- Sets the temperature of a laboratory cooler: five positions, 30° apart, turned with gloved fingers.
- Distances are from the panel's outer face, along the switch's axis.
- The switch's shaft is 6 mm in diameter and ends at 18 mm. From 9 mm outward it has a flat, 2 mm from the axis, on the side away from the mark to be shown.
- Its threaded bush, 10 mm in diameter, ends at 7 mm. The nut on it is 16 mm across flats and ends at 5 mm.
- Scale marks on the panel start 19 mm from the axis and must stay visible.
- Wiped with disinfectant.
- 60 needed a year.

A gloved hand wants a fair diameter, and the scale allows less than 38 mm. I take 30 mm, which leaves 4 mm of bare panel before the marks. The body is 16 mm long, turned from aluminium bar and anodised.

The underside is to run 6 mm off the panel, clear of the nut. The bush reaches 7 mm, so a recess 21 mm wide and 2 mm deep makes room for it with 1 mm to spare.

The bore is 6.1 mm wide and ends 13 mm above the underside. Past the recess it holds 10 mm of the shaft. An M4 set screw 8 mm above the underside meets the flat. It keeps the knob from slipping round and fixes where it points.

The pointer is a groove 1 mm wide and 0.4 mm deep, opposite the screw. It crosses the rim and runs down the side, so it reads from the front and from above, and wiping can't remove it.

CAD program (CadQuery, mm):

```python
"""Knob. z = 0 is its underside, 6 mm off the panel's outer face; z points away from the panel."""

from math import radians, tan
import cadquery as cq

DRILL_POINT = 140
LEAD_IN = 0.5
KNOB_D = 30
KNOB_L = 16
POINTER = (1, 0.4)
KNOB_RECESS, KNOB_BORE, KNOB_BORE_DEPTH, KNOB_SCREW_Z = (21, 2), 6.1, 13, 8

knob = cq.Workplane("XY").circle(KNOB_D / 2).extrude(KNOB_L).edges("%CIRCLE").chamfer(LEAD_IN)

recess = cq.Workplane("XY").circle(KNOB_RECESS[0] / 2).extrude(KNOB_RECESS[1])
bore = (
    cq.Workplane("XZ")
    .polyline([
        (0, 0),
        (KNOB_BORE / 2, 0),
        (KNOB_BORE / 2, KNOB_BORE_DEPTH),
        (0, KNOB_BORE_DEPTH + KNOB_BORE / 2 / tan(radians(DRILL_POINT / 2))),
    ])
    .close()
    .revolve(360, (0, 0), (0, 1))
)
screw = cq.Workplane("YZ", origin=(-KNOB_D / 2, 0, KNOB_SCREW_Z)).circle(4 / 2).extrude(KNOB_D / 2)
knob = knob.cut(recess).cut(bore).cut(screw)

# the pointer
pointer = (
    cq.Workplane("XY", origin=(KNOB_D / 2, 0, KNOB_L))
    .slot2D(KNOB_D / 2 + POINTER[0], POINTER[0])
    .extrude(-POINTER[1])
)
notch = (
    cq.Workplane("XY", origin=(KNOB_D / 2 - POINTER[1], 0, 0))
    .box(KNOB_D / 2 + POINTER[1], POINTER[0], KNOB_L, centered=(False, True, False))
)
knob = knob.cut(pointer).cut(notch)

result = knob
```
